A desk robot's wrist is a fork in two pieces, and this front piece takes the pitch servo's torque, up to 1 N m, and closes the pocket of the roll servo behind it; 100 a year. Measured from the pitch axis, with y toward the hand and z forward, the drive is a 20 mm disc horn with its front face at z = 27.2, four M3 threads on a 7 mm radius and a 5.7 mm screw head in the middle, and the forearm's nose inside the fork is 25 mm wide, 19.5 mm in radius and ends at z = 22.5. The rear piece meets this one at z = 8.65, with sockets 5.55 mm wide and 1.2 mm deep over holes for 2.9 mm tapping screws at x ±12.7, y = 36, while the roll servo, 16.8 mm wide, ends at z = 8.4 and rests one ear on this piece at y = 42, with its 2.9 mm screw at z = 11.5.

The fork is parted at the roll servo's front end, so this cheek can go onto the horn from the front after the rest of the wrist hangs in place. It is printed in ABS on its outer face, with the layers along the fork.

At 1 N m each horn screw sees at most 1 / (4 × 0.007) = 36 N. A 2.8 mm web under plain screw heads is enough for that. The horn is centred by a 20.2 mm recess.

The roll servo's ear screw needs depth, so the top 11 mm stay solid round its 8.5 mm deep hole. Below that the piece is hollow, 17.3 mm wide, to save weight at the end of the arm.

Two lugs, 8 mm round and 2.2 mm thick, take the joining screws outside the servo's width. Their 5.2 mm spigots set the two pieces in line before the screws bite. The fork's inner face at z = 25 passes the nose with 2.5 mm to spare.

CAD program (FreeCAD, mm):

```python
"""Wrist cheek. The horn's half of the wrist's fork: it goes onto the horn from the front, and closes the roll servo's pocket."""

import math
import FreeCAD as App
import Part
from FreeCAD import Vector

M3_CLEAR = 3.4
M3_HEAD_ROOM = 6.2
PILOT_29, CLEAR_29 = 2.3, 3.2  # for tapping screws
LEAD_IN = 0.4
PLAY = 0.25  # round a servo's case
PILOT_PLAY = 0.1  # round the horn in its recess
LINK_W = 25
FORK_OUT, FORK_FRONT, FORK_REAR, FORK_DEPTH = 30, 25, 23, 21
TAPER_FROM = 24
WRIST_W, WRIST_TOP, WRIST_TOP_FRONT = 22, 42, 15
CHEEK_SCREW = (12.7, 36)
CHEEK_BOSS_D = 8
CHEEK_LUG_T = 2.2
CHEEK_SPIGOT_D = 5.2
CHEEK_SPIGOT_H = 1.2

MINI_LENGTH, MINI_WIDTH = 32.3, 16.8
MINI_HOLE_X = 38.5
MINI_AXIS = 8.4  # from the nearer end
MINI_MID = MINI_AXIS - MINI_LENGTH / 2
MINI_HOLES = [MINI_MID + x * MINI_HOLE_X / 2 for x in (-1, 1)]
HORN_D = 20
HORN_SCREW_R = 7
CHEEK_WEB = 2.8  # on a horn
WRIST_PARTING = MINI_AXIS + PLAY
CHEEK_SCREWS = [(side * CHEEK_SCREW[0], CHEEK_SCREW[1]) for side in (-1, 1)]


def polar(r, angle):
    return (r * math.cos(math.radians(angle)), r * math.sin(math.radians(angle)))


DIAGONALS = [45 + 90 * k for k in range(4)]
HORN_SCREWS = [polar(HORN_SCREW_R, a) for a in DIAGONALS]


def prism_x(points, half_width):
    """Extrudes a profile of (y, z) points to both sides of the middle plane."""
    corners = [Vector(-half_width, y, z) for y, z in points]
    face = Part.Face(Part.makePolygon(corners + corners[:1]))
    return face.extrude(Vector(2 * half_width, 0, 0))


def round_holes(piece, points, d, z0, z1):
    """Drills the piece in work between two levels."""
    for x, y in points:
        piece = piece.cut(Part.makeCylinder(d / 2, abs(z1 - z0), Vector(x, y, min(z0, z1))))
    return piece


def horn_seat(piece, seat, inner, outer, centre=M3_HEAD_ROOM, holes=M3_CLEAR):
    """A recess that centres a disc horn, and the holes for its screws."""
    piece = round_holes(piece, [(0, 0)], HORN_D + 2 * PILOT_PLAY, inner, seat)
    r = HORN_D / 2 + PILOT_PLAY
    piece = piece.cut(Part.makeCone(r + LEAD_IN, r, LEAD_IN, Vector(0, 0, inner)))
    piece = round_holes(piece, [(0, 0)], centre, seat, outer)
    return round_holes(piece, HORN_SCREWS, holes, seat, outer)


def wrist_fork():
    """A fork on the pitch servo, with the roll servo standing in its back, before it is parted at that servo's front end."""
    # the round end runs on to where it meets the slanting sides
    slant = (LINK_W - WRIST_W) / 2 / FORK_DEPTH
    y = LINK_W * slant / (1 + slant ** 2)
    x = LINK_W / 2 - slant * y
    z = -FORK_OUT
    right, left = Vector(x, y, z), Vector(-x, y, z)
    round_end = Part.Arc(left, Vector(0, -LINK_W / 2, z), right).toShape()
    sides = Part.makePolygon([
        right,
        Vector(WRIST_W / 2, FORK_DEPTH, z),
        Vector(WRIST_W / 2, WRIST_TOP, z),
        Vector(-WRIST_W / 2, WRIST_TOP, z),
        Vector(-WRIST_W / 2, FORK_DEPTH, z),
        left,
    ])
    outline = Part.Wire([round_end] + sides.Edges)
    fork = Part.Face(outline).extrude(Vector(0, 0, 2 * FORK_OUT))
    fork = fork.cut(prism_x([(TAPER_FROM, FORK_OUT), (WRIST_TOP, WRIST_TOP_FRONT), (WRIST_TOP, FORK_OUT)], LINK_W))

    # the outer edges that run along the fork, not those across it or upright
    fork = fork.makeChamfer(1.2, [e for e in fork.Edges if e.BoundBox.YLength > 0.1])

    fork = fork.cut(Part.makeBox(2 * LINK_W, 2 * LINK_W, FORK_REAR + FORK_FRONT,
                                 Vector(-LINK_W, FORK_DEPTH - 2 * LINK_W, -FORK_REAR)))
    for hole_z in MINI_HOLES:
        fork = fork.cut(Part.makeCylinder(PILOT_29 / 2, 8.5, Vector(0, WRIST_TOP, hole_z), Vector(0, -1, 0)))
    return fork


cheek = wrist_fork().common(Part.makeBox(2 * LINK_W, 3 * LINK_W, FORK_OUT, Vector(-LINK_W, -LINK_W, WRIST_PARTING)))

# hollow in front of the servo
cheek = cheek.cut(prism_x([
    (FORK_DEPTH, WRIST_PARTING),
    (FORK_DEPTH + 10, WRIST_PARTING),
    (FORK_DEPTH + 10, FORK_FRONT - 5),
    (FORK_DEPTH + 5, FORK_FRONT - 1),
    (FORK_DEPTH, FORK_FRONT - 1),
], MINI_WIDTH / 2 + PLAY))

for x, y in CHEEK_SCREWS:
    cheek = cheek.fuse(Part.makeCylinder(CHEEK_BOSS_D / 2, CHEEK_LUG_T, Vector(x, y, WRIST_PARTING)))
    cheek = cheek.fuse(Part.makeCylinder(CHEEK_SPIGOT_D / 2, CHEEK_SPIGOT_H, Vector(x, y, WRIST_PARTING - CHEEK_SPIGOT_H)))
cheek = cheek.removeSplitter()
cheek = cheek.makeChamfer(0.3, [e for e in cheek.Edges if e.BoundBox.ZMax < WRIST_PARTING - CHEEK_SPIGOT_H / 2])

cheek = round_holes(cheek, CHEEK_SCREWS, CLEAR_29, WRIST_PARTING - CHEEK_SPIGOT_H, FORK_OUT)
cheek = round_holes(cheek, CHEEK_SCREWS, M3_HEAD_ROOM, WRIST_PARTING + CHEEK_LUG_T, FORK_OUT)
cheek = horn_seat(cheek, FORK_OUT - CHEEK_WEB, FORK_FRONT, FORK_OUT)

result = cheek.removeSplitter()
Part.show(result)
```
